This part joins one end of a dolly's beam to two castors. Take the centre of its top face as datum, with x outward along the beam and y across it.

- The beam, 125 mm wide, lies on top and ends at x = 79. It is welded on and brings 9.81 kN.
- A stop screw's head, 16 mm across, hangs below the beam's floor at x = -46.
- Castors bolt underneath at y = ±250, through 6 mm spacers, with M10 screws at 105 (x) by 80 mm. Their plates are 135 x 110 mm. Wheels trail 50 mm any way, and their tops are 45 mm below the castor's mounting face.
- One castor's brake pedal swings all round, its highest point 22 mm below that face. Pressed, it rises to 19 mm below, up to 134 mm from the swivel's axis.
- Stiffening strips, 8 mm thick and 440 mm long, will be welded underneath along both long sides.
- A 40 mm tube, closed below by this part, stands on top at y = 148 and must drain during plating.

We need 2,000 a year; no press tools.

Bending is greatest under the beam and falls towards the castors, so I use an inverted channel with flanges that follow it. It is 6 mm S355MC, laser cut and folded at 6 mm inside radius, 610 mm long and 166 mm wide. Castor plates and strips fit between the flanges.

Near the castors the flanges are 28 mm deep. With the spacer, their edges lie 16 mm below the castor's face and clear the released pedal by about 6 mm. Pressed, it clears them by only 2 to 3 mm, where they start to deepen. Under the beam they deepen to 55 mm. With the strips, stress at the beam's edge is 4.9 kN x 237 mm on 11.5 cm³, or about 100 MPa.

A window of 118 x 76 mm under the beam clears the stop screw's head. Its rim gives a second weld to the beam's floor and closes the lap before zinc plating. A 6 mm hole drains the tube. The flanges' lower end corners are rounded to 3 mm for hands and shins.

The part in FreeCAD (millimetres):

```python
"""End plate."""

import FreeCAD as App
import Part
from FreeCAD import Vector

CASTOR_Y = 250
BOLT_X = 105
BOLT_Y = 80
BOLT_HOLE = 11
PLATE_L, PLATE_W, PLATE_T, PLATE_R = 610, 166, 6, 6
FLANGE_H = 28  # long enough to lie on the brake's die
BELLY_H, BELLY_FLAT, BELLY_L, BELLY_R = 55, 100, 270, 120
CORNER_R = 3  # on the corners that hands and shins meet
WINDOW_L, WINDOW_W, WINDOW_R = 118, 76, 20
STOW_Y = 148
DRAIN_D = 6

X, Y, Z = Vector(1, 0, 0), Vector(0, 1, 0), Vector(0, 0, 1)


def edges_along(shape, axis):
    """The shape's edges that run parallel to the axis."""
    return [e for e in shape.Edges if abs(e.tangentAt(e.FirstParameter).dot(axis)) > 0.9999]


def channel(width, height, length, t, r):
    """Folded channel along y: the back's outside lies on z = 0, the legs hang down."""
    outside = Part.makeBox(width, length, height, Vector(-width / 2, -length / 2, -height))
    outside = outside.makeFillet(r + t, [e for e in edges_along(outside, Y) if e.CenterOfMass.z > -height / 2])
    inside = Part.makeBox(width - 2 * t, length, height - t, Vector(-width / 2 + t, -length / 2, -height))
    inside = inside.makeFillet(r, [e for e in edges_along(inside, Y) if e.CenterOfMass.z > -height / 2])
    return outside.cut(inside)


def flange_outline():
    """The end plate from the side: its flanges are deepest under the beam."""
    half = [(BELLY_FLAT / 2, -BELLY_H), (BELLY_L / 2, -FLANGE_H), (PLATE_L / 2, -FLANGE_H), (PLATE_L / 2, 0)]
    points = [Vector(-PLATE_W, y, z) for y, z in half + [(-y, z) for y, z in reversed(half)]]
    outline = Part.Face(Part.makePolygon(points + points[:1])).extrude(X * (2 * PLATE_W))
    belly = [e for e in edges_along(outline, X) if abs(e.CenterOfMass.y) < BELLY_L]
    outline = outline.makeFillet(BELLY_R, belly)
    corners = [
        e for e in edges_along(outline, X) if abs(e.CenterOfMass.y) > BELLY_L and e.CenterOfMass.z < -PLATE_T
    ]
    return outline.makeFillet(CORNER_R, corners)


# under the beam: its rim is welded to the beam's floor, and the stop screw's head lies in it
window = Part.makeBox(WINDOW_L, WINDOW_W, PLATE_T, Vector(-WINDOW_L / 2, -WINDOW_W / 2, -PLATE_T))
window = window.makeFillet(WINDOW_R, edges_along(window, Z))

bolts = [
    (x, castor + y)
    for castor in (-CASTOR_Y, CASTOR_Y)
    for x in (-BOLT_X / 2, BOLT_X / 2)
    for y in (-BOLT_Y / 2, BOLT_Y / 2)
]
holes = [Part.makeCylinder(BOLT_HOLE / 2, PLATE_T, Vector(x, y, -PLATE_T)) for x, y in bolts]
drain = Part.makeCylinder(DRAIN_D / 2, PLATE_T, Vector(0, STOW_Y, -PLATE_T))  # drains the tube that stands on top

plate = channel(PLATE_W, BELLY_H, PLATE_L, PLATE_T, PLATE_R).common(flange_outline())
plate = plate.cut(holes + [drain, window]).removeSplitter()

result = plate
Part.show(result)
```
